- Job: hold the root of a drone's arm between the two centre plates, aimed truly, and let the arm slide out for service.
- Datum: the arm's axis; x outward from the aircraft's centre, z up.
- Arm tube: 40 mm outside, starting at x = 66. It has a 3.1 mm pin hole on top at x = 76, for the tip of an M3 screw that comes down through the upper plate.
- Plates: inner faces at z = ±23. Both have 5.5 mm holes at x = 76 and 134, y = ±25.5.
- The lower plate also has reamed 4.03 mm holes at x = 76 and 134, y = −17.
- Neighbouring arms stand at 60°, so the half width at x = 70 is limited to 40 mm.
- Load: 190 N upward at x = 929.
- Outdoor aircraft, with vibration.
- 600 a year.

The lift acts 795 mm beyond the outer bolts, and the two bolt rows are 58 mm apart. The inner row therefore takes 190 × 795 / 58 = 2.6 kN. That asks for metal from plate to plate at both rows, and little between them.

I saw the clamp from a 6061 extrusion and turn its middle down. This leaves two flanges, 12 mm thick, 61 wide and 46 high, joined by a round sleeve of 45 mm that carries shear from one to the other. The 40.08 mm bore is turned, so the tube slides in freely.

A 2 mm slit opens one side only. There, two long M5 screws pass the upper jaw and thread into the lower one, and pinch the tube. The other side is tapped from both faces and stays bolted when the arm comes out. Two reamed holes take 4 mm dowels into the lower plate, because screws in clearance holes would not aim the arm. A small M3 thread on top guides the pin screw.

The part in build123d (millimetres):

```python
"""Root clamp. A slit sleeve with a flange at each end, dowelled and bolted between the plates; the arm slides out when its two long screws and its pin are undone."""

from typing import NamedTuple
from build123d import *

UP, DOWN = (0, 0, 1), (0, 0, -1)
SIDES = (1, -1)
PITCH = {2.5: 0.45, 3: 0.5, 4: 0.7, 5: 0.8, 6: 1.0}  # ISO metric coarse
CLEAR = {2.2: 2.5, 2.5: 2.9, 3: 3.4, 4: 4.5, 5: 5.5, 6: 6.6}  # clearance holes, ISO 273 medium
DOWEL_PRESS = 0.02


class Bore(NamedTuple):
    """A drilled hole. With a thread's length, d is the thread's size; ream marks a reamed hole, lead_in is the chamfer at its mouth."""

    at: tuple
    along: tuple
    d: float
    depth: float
    thread: float = 0
    ream: bool = False
    lead_in: float = 0


def tapped(at, along, size, thread, blind=True):
    return Bore(at, along, size, thread + 3 * PITCH[size] * blind, thread)


TUBE_D = 40
TUBE_R = TUBE_D / 2  # turned to size, h9
CLAMP_W, CLAMP_H, CLAMP_T, CLAMP_SLIT, CLAMP_SLEEVE_R, CLAMP_BORE_R = 61, 23, 12, 2, 22.5, TUBE_R + 0.04
CLAMP_AT = (76, 134)  # its two flanges; the sleeve between them carries the shear from plate to plate
CLAMP_X, CLAMP_WAIST = ((CLAMP_AT[0] - side * CLAMP_T / 2, CLAMP_AT[1] + side * CLAMP_T / 2) for side in SIDES)
CLAMP_INSIDE = [(CLAMP_BORE_R + 0.6, CLAMP_X[1]), (CLAMP_BORE_R, CLAMP_X[1] - 0.6), (CLAMP_BORE_R, CLAMP_X[0])]
CLAMP_BOLT_Y = 25.5
CLAMP_JAW = CLAMP_H - CLAMP_SLIT / 2
CLAMP_BORES = [*(bore for x in CLAMP_AT for bore in (Bore((x, CLAMP_BOLT_Y, CLAMP_H), DOWN, CLEAR[5], CLAMP_JAW), tapped((x, CLAMP_BOLT_Y, -CLAMP_H), UP, 5, CLAMP_JAW, False),
                                                     tapped((x, -CLAMP_BOLT_Y, CLAMP_H), DOWN, 5, 10.5), tapped((x, -CLAMP_BOLT_Y, -CLAMP_H), UP, 5, 10.5))),
               tapped((CLAMP_AT[0], 0, CLAMP_H), DOWN, 3, 3.2, False)]
AIM_D = 4
AIM_Y = -17
AIM_DEPTH = 5
CLAMP_DOWELS = [Bore((x, AIM_Y, -CLAMP_H), UP, AIM_D - DOWEL_PRESS, AIM_DEPTH + 1.5, ream=True) for x in CLAMP_AT]
FLOOR = (Align.CENTER, Align.CENTER, Align.MIN)
CUT = Mode.SUBTRACT


def slab(x, y, z, mode=Mode.ADD):
    """A box between three pairs of limits."""
    with Locations((sum(x) / 2, sum(y) / 2, sum(z) / 2)):
        Box(abs(x[1] - x[0]), abs(y[1] - y[0]), abs(z[1] - z[0]), mode=mode)


def both(half):
    return -half, half


def drill(bores):
    """Holes of one size are cut as one pattern."""
    for d, depth, thread in dict.fromkeys((bore.d, bore.depth, bore.thread) for bore in bores):
        with Locations(*(Plane(bore.at, z_dir=bore.along) for bore in bores if (bore.d, bore.depth, bore.thread) == (d, depth, thread))):
            if thread:
                Cylinder(d / 2, thread, align=FLOOR, mode=CUT)
            if depth > thread:
                Cylinder((d - (PITCH[d] if thread else 0)) / 2, depth, align=FLOOR, mode=CUT)
    for bore in bores:
        if bore.lead_in:
            with Locations(Plane(bore.at, z_dir=bore.along)):
                Cone(bore.d / 2 + bore.lead_in, bore.d / 2, bore.lead_in, align=FLOOR, mode=CUT)


def half_section(outside, inside=None, axis=Axis.Z):
    """The sketch that a turned piece is revolved from; points are (radius, place along the axis)."""
    points = [*outside, *(inside or [(0, outside[0][1]), (0, outside[-1][1])])[::-1]]
    with BuildSketch(Plane.XZ) as sketch:
        Polygon(*(p if axis == Axis.Z else p[::-1] for p in points), align=None)
    return sketch.sketch


with BuildPart() as clamp:
    slab(CLAMP_X, both(CLAMP_W / 2), both(CLAMP_H))
    revolve(half_section([(CLAMP_W, x) for x in CLAMP_WAIST], [(CLAMP_SLEEVE_R, x) for x in CLAMP_WAIST], Axis.X), Axis.X, mode=CUT)
    revolve(half_section(CLAMP_INSIDE, axis=Axis.X), Axis.X, mode=CUT)
    slab(CLAMP_X, (0, CLAMP_W), both(CLAMP_SLIT / 2), CUT)
    drill(CLAMP_BORES + CLAMP_DOWELS)

result = clamp.part
```
